Book covers rest on two hinged aluminium flaps, each 284 mm from hinge edge to outer edge and 445 mm from front to rear. We need the soft layer on top. The flaps are mirror images.

Measured from the hinge edge and the front edge:
- A glass plate comes down on the book, or on the bare layer if there is none, with 55 N. Its metal frame reaches 2 mm below the glass and must stay at least 1 mm off the flap.
- At the front, that metal can land within 60 mm of the hinge edge and 10 mm of the front edge. It also lands from 277 mm outward. Keep the layer out of both areas.
- Operators line up the head of every book 439.5 mm from the front edge, and should be able to feel that line.

It must not mark leather or old cloth. Dry rooms. 120 a year in all.

Pressed felt is soft on old bindings and grips them on the slope. The metal reaches 2 mm below the glass and needs 1 mm of air, so the felt is 3 mm thick. That leaves nothing over for thin felt, and pressed felt varies by a few tenths: order it at 3 to 3.5 mm, never under 3. It won't settle noticeably: 55 N over some 0.11 m² is about 0.5 kPa.

The sheet is 260 mm wide, which ends it 17 mm short of where the outer metal lands. A larger cover simply overhangs. At the front hinge corner a notch of 66 x 12 mm clears the other landing area by 6 and 2 mm.

The rear edge is the book stop that isn't one: the felt ends at 439.5 mm, so a finger feels the step and the operator aligns the book's head to it, with nothing standing up in the way of the glass.

Both faces of the felt are alike, so one laser-cut shape, turned over, fits the other flap. It is glued down when fitted.

The part in CadQuery (millimetres):

```python
"""Flap felt, as it lies on the right flap.

x runs outward from the hinge axis, so the flap's hinge edge lies at x = -6; y runs to the rear from the middle of the felt, and z up from the middle of its thickness.
CRADLE_Y, HALF_Y and HEAD_Y are places in the machine, where the flap's front edge lies at 126.5.
"""

import cadquery as cq

PROUD = 2
CRADLE_Y = 349  # middle of the flaps
HALF_Y = (113, 585)
UPRIGHT_T = 12
BEAM_L = HALF_Y[1] - HALF_Y[0] - 2 * UPRIGHT_T
FLAP_U = (-6, 278)
FLAP_L = BEAM_L - 3
FELT_T = PROUD + 1
FELT_U = 254
FELT_NOTCH = (60, 12)  # its end from the hinge axis, and its depth from the front edge: room for the glass frame's metal, which lands further up the thin side of a thick book
HEAD_Y = 566  # the felt ends here, and every book's head is laid to its edge

FELT_L = HEAD_Y - CRADLE_Y + FLAP_L / 2

(front, rear), (wide, deep) = (-FELT_L / 2, FELT_L / 2), FELT_NOTCH
felt = (
    cq.Workplane("XY")
    .polyline([(wide, front), (FELT_U, front), (FELT_U, rear), (FLAP_U[0], rear), (FLAP_U[0], front + deep), (wide, front + deep)])
    .close()
    .extrude(FELT_T / 2, both=True)
    .edges("|Z and (>X or >Y)")
    .fillet(1)
    .edges(cq.selectors.NearestToPointSelector((wide, front + deep, 0)))
    .fillet(2)
)

result = felt
```
